A walking robot locks its foot to a lattice with this part, which enters a cell's opening, turns 45° and holds the cell's frame against the foot while 3 N m tries to tip it off. Take the turning axis and the frame's far side as datum, with z pointing into the cell: the frame is a square of struts lying between 34.8 and 38.5 mm from the axis, and its opening reaches 41 mm along the diagonals. The servo's 25 mm disc has its top at z = 1.9, a hub 7.6 mm in diameter up to z = 4.3 and two opposite M2 threads at 7 mm radius, while a fixed ring from 9.8 to 18.8 mm radius covers the disc's rim up to z = 4.0. The servo gives 0.42 N m at stall, and 8 pieces are needed a year.

A cross with four arms suits a square opening: it goes in along the diagonals and, after 45°, has one arm behind each strut. I print it in tough resin, dome down, so no support marks the faces that bear.

The arms reach 38.4 mm. That passes the 41 mm corners and covers 3.6 mm of each strut. Tipping loads one arm against the foot's far edge, about 3 / 0.075 = 40 N. On a flat 7 mm wide that is 1.6 MPa.

The servo is weak, so the arms mustn't meet the struts edge on. Beside each flat the underside slopes up, to about 0.9 mm at the arm's edge, and draws the frame in as the key turns. The tips have 2.4 mm chamfers at 45° to find the opening.

In the middle a boss of 9.5 mm radius goes down through the ring to the disc. The arms' roots clear the ring by 0.15 to 0.3 mm, and two sunk screws hold the key.

The part in FreeCAD (millimetres):

```python
"""Foot key."""

import math

import FreeCAD as App
import Part
from FreeCAD import Vector

PLY = 1.6  # half the thickness of the cell's frame
FACE = 2 * PLY
M2_CLEAR = 2.2
CORNERS = (0, 90, 180, 270)
MINI_EAR_T = 2
DISC_TOP = 11.1
DISC_HUB = 7.6
DISC_SCREW_R, DISC_SCREW_ANGLE = 7, 45
GRIPPER = 7.2  # from the foot's mounting plane to the seats on which the frame rests
KEY_TIP_W = 13
KEY_ROOT_W = 21
KEY_FILLET = 7
KEY_H = 9
FOOT_KEY_R = 38.4  # just short of the struts' outer edge, so an arm takes nearly their whole width
KEY_TIP_T, KEY_CHAMFER = 1.6, 2.4  # the tips lead the key into the cell's opening at 45 degrees
KEY_Z = GRIPPER + FACE  # height of the frame's far side over the mounting plane; it is z = 0 of this part
KEY_BOSS_R = 9.5
MINI_Z = FACE - MINI_EAR_T
RETAINER_LIP = 2
THRUST_PLAY = 0.1
RUNNING_PLAY = 0.3
RETAINER_TOP = MINI_Z + DISC_TOP + THRUST_PLAY + RETAINER_LIP
Z = Vector(0, 0, 1)


def polar(r, angle):
    return r * math.cos(math.radians(angle)), r * math.sin(math.radians(angle))


def key_screws():
    return [polar(DISC_SCREW_R, DISC_SCREW_ANGLE + a) for a in (0, 180)]


def polyline(*points):
    """Edges through (x, z) points."""
    return Part.makePolygon([Vector(x, 0, z) for x, z in points]).Edges


def upper_arc(start, end, radius):
    """Arc between two (x, z) points that bulges upwards."""
    (x1, z1), (x2, z2) = sorted((start, end))
    chord = math.hypot(x2 - x1, z2 - z1)
    rise = radius - math.sqrt(radius**2 - (chord / 2) ** 2)
    middle = Vector((x1 + x2) / 2 - rise * (z2 - z1) / chord, 0, (z1 + z2) / 2 + rise * (x2 - x1) / chord)
    return Part.Arc(Vector(start[0], 0, start[1]), middle, Vector(end[0], 0, end[1])).toShape()


reach = FOOT_KEY_R

boss, hub, bore = MINI_Z + DISC_TOP - KEY_Z, RETAINER_TOP + RUNNING_PLAY - KEY_Z, DISC_HUB / 2 + 0.2
shoulder = (reach - KEY_CHAMFER, KEY_TIP_T + KEY_CHAMFER)
profile = polyline((9, KEY_H), (bore, KEY_H), (bore, boss), (KEY_BOSS_R, boss), (KEY_BOSS_R, hub), (17, hub))
profile.append(upper_arc((17, hub), (31, 0), 30))
profile += polyline((31, 0), (reach, 0), (reach, KEY_TIP_T), shoulder)
profile.append(upper_arc(shoulder, (9, KEY_H), 65))
key = Part.Face(Part.Wire(profile)).revolve(Vector(0, 0, 0), Z, 360)

# the sides of neighbouring arms meet at (root, root)
root = KEY_ROOT_W / 2 / (1 + (KEY_ROOT_W - KEY_TIP_W) / 2 / (reach + 1))
outline = []
for a in CORNERS:
    turn = App.Rotation(Z, a)
    for x, y in ((reach + 1, -KEY_TIP_W / 2), (reach + 1, KEY_TIP_W / 2), (root, root)):
        outline.append(turn.multVec(Vector(x, y, 0)))
cross = Part.Face(Part.makePolygon(outline + outline[:1])).extrude(Vector(0, 0, KEY_H))
roots = [e for e in cross.Edges if math.hypot(e.CenterOfMass.x, e.CenterOfMass.y) < KEY_ROOT_W]
cross = cross.makeFillet(KEY_FILLET, roots)
key = key.common(cross).removeSplitter()

cuts = []
for a in CORNERS:  # ramps that lead the tips in behind the struts
    for s in (1, -1):
        points = [Vector(28, s * y, z) for y, z in ((3.5, 0), (8, 0), (8, 1.2), (3.5, 0))]
        ramp = Part.Face(Part.makePolygon(points)).extrude(Vector(reach, 0, 0))
        cuts.append(ramp.rotated(Vector(0, 0, 0), Z, a))
head = KEY_H - boss - 4
for x, y in key_screws():
    cuts.append(Part.makeCylinder(M2_CLEAR / 2, KEY_H, Vector(x, y, 0)))
    cuts.append(Part.makeCylinder(1.9, head, Vector(x, y, KEY_H - head)))
for tool in cuts:
    key = key.cut(tool)

result = key.removeSplitter()
Part.show(result)
```
